Design the compound gear that takes the drive from a model servo's motor. It turns freely on a fixed steel pin, 1.5 mm across, at up to 3,500 rpm. Heights are in mm from its underside.

- Input: brass pinion, 10 teeth, module 0.3, shifted +0.4, centre 9.2 away, from -0.55 to 1.45. The ratio is 5.1.
- Output: a wheel of 36 teeth, module 0.4, shifted -0.4, centre 9.05 away, from 1.55 to 3.35. The ratio is 4.
- Both centre distances include 0.05 for moulding scatter and swelling.
- Below: a thrust face 4 across at -0.05.
- Above: another gear on the same pin rests on this one, from 3.70 up. A large wheel with its underside at 3.80 reaches to 2.2 from the pin's axis.
- A fixed pedestal stands 7.95 from the axis.
- Torque at stall is 0.021 N m; the parts are greased once.
- 200,000 a year, at low cost.

The ratios fix the counts: 51 teeth for the wheel and 9 for the pinion. At stall the pinion's teeth carry 0.021 N m / 1.8 mm = 12 N. Over 1.8 mm of face at module 0.4, with a form factor of 3, that is about 50 MPa, which glass-filled nylon stands. So it can be one moulding, with no cutting afterwards.

The wheel is 1.2 mm wide and 15.66 mm across, which just passes the pedestal. The pinion is shifted out by 0.4 to thicken its roots.

The large wheel overhead would overlap the pinion's tips. The teeth therefore stop at 3.45 mm, and only a 2.8 mm hub goes on to 3.65 mm, to carry the gear above.

A ground pin moulds the bore to 1.54 mm, and its upper mouth is widened. All teeth lie in one mould half, which keeps them true to the bore. Three pin gates sit under the wheel.

CAD program (FreeCAD, mm):

```python
"""First gear."""

import FreeCAD as App
import Part
from FreeCAD import Vector
import math

MESH_1 = (0.3, 10, 51, 0.05)
MESH_2 = (0.4, 9, 36, 0.04)
PRESSURE_ANGLE, SHIFT = 20, 0.4  # pinions are shifted out, wheels in
FACE_1 = 1.2
FACE_2 = 1.8
DECK = 25.5
THRUST_H = 0.6
END_PLAY = 0.05
GEAR_GAP = 0.35
FIRST_Z = DECK + THRUST_H + END_PLAY
SECOND_Z = FIRST_Z + FACE_1 + GEAR_GAP
THIRD_Z = SECOND_Z + FACE_2 + GEAR_GAP
NYLON_BORE = 1.54
BORE_MOUTH_D = 1.9
HUB_D = 2.8
HUB_H = 0.2
LEAD_IN = 0.3


def tooth_plan(module, count, shift, backlash=0.0, start=0.0):
    """Involute teeth with round roots; the first tooth points to the angle start."""
    a, pitch = math.radians(PRESSURE_ANGLE), module * count / 2
    base, root = pitch * math.cos(a), pitch - module * (1.25 - shift)
    tip, foot = pitch + module * (1 + shift), max(base, root + 0.4 * module)

    def involute(t):
        return math.tan(t) - t

    def half(r):
        return math.degrees(
            (math.pi / 2 + 2 * shift * math.tan(a) - backlash / module) / count
            + involute(a)
            - involute(math.acos(min(1.0, base / r)))
        )

    def point(r, turn):
        t = math.radians(turn)
        return Vector(r * math.cos(t), r * math.sin(t), 0)

    flank, step = (foot, 0.6 * foot + 0.4 * tip, tip), 360 / count
    arcs = []
    for turn in (start + k * step for k in range(count)):
        rising = [point(r, turn - half(r)) for r in flank]
        falling = [point(r, turn + half(r)) for r in flank[::-1]]
        arcs += [
            rising,
            (rising[-1], point(tip, turn), falling[0]),
            falling,
            (falling[-1], point(root, turn + step / 2), point(foot, turn + step - half(foot))),
        ]
    return Part.Face(Part.Wire([Part.Arc(*arc).toShape() for arc in arcs]))


def wheel_plan(mesh, toward):
    """A mesh's wheel, with a tooth toward its pinion. It carries all the backlash."""
    return tooth_plan(mesh[0], mesh[2], -SHIFT, mesh[3], toward)


def pinion_plan(mesh, toward):
    """A mesh's pinion, with a gap toward its wheel."""
    return tooth_plan(mesh[0], mesh[1], SHIFT, start=toward + 180 / mesh[1])


def make_first_gear():
    """Its hub carries the gear above on the same pin, and lets the pinion's teeth end below the large wheel overhead."""
    height = THIRD_Z - END_PLAY - FIRST_Z
    wheel = wheel_plan(MESH_1, 0).extrude(Vector(0, 0, FACE_1))
    pinion = pinion_plan(MESH_2, 0).extrude(Vector(0, 0, height - HUB_H))
    hub = Part.makeCylinder(HUB_D / 2, height)
    gear = wheel.fuse(pinion).removeSplitter().fuse(hub).removeSplitter()
    bore = Part.makeCylinder(NYLON_BORE / 2, height)
    mouth = Part.makeCone(
        BORE_MOUTH_D / 2 - LEAD_IN * math.tan(math.radians(30)),
        BORE_MOUTH_D / 2,
        LEAD_IN,
        Vector(0, 0, height - LEAD_IN),
    )
    return gear.cut(bore).cut(mouth).removeSplitter()


result = make_first_gear()
Part.show(result)
```
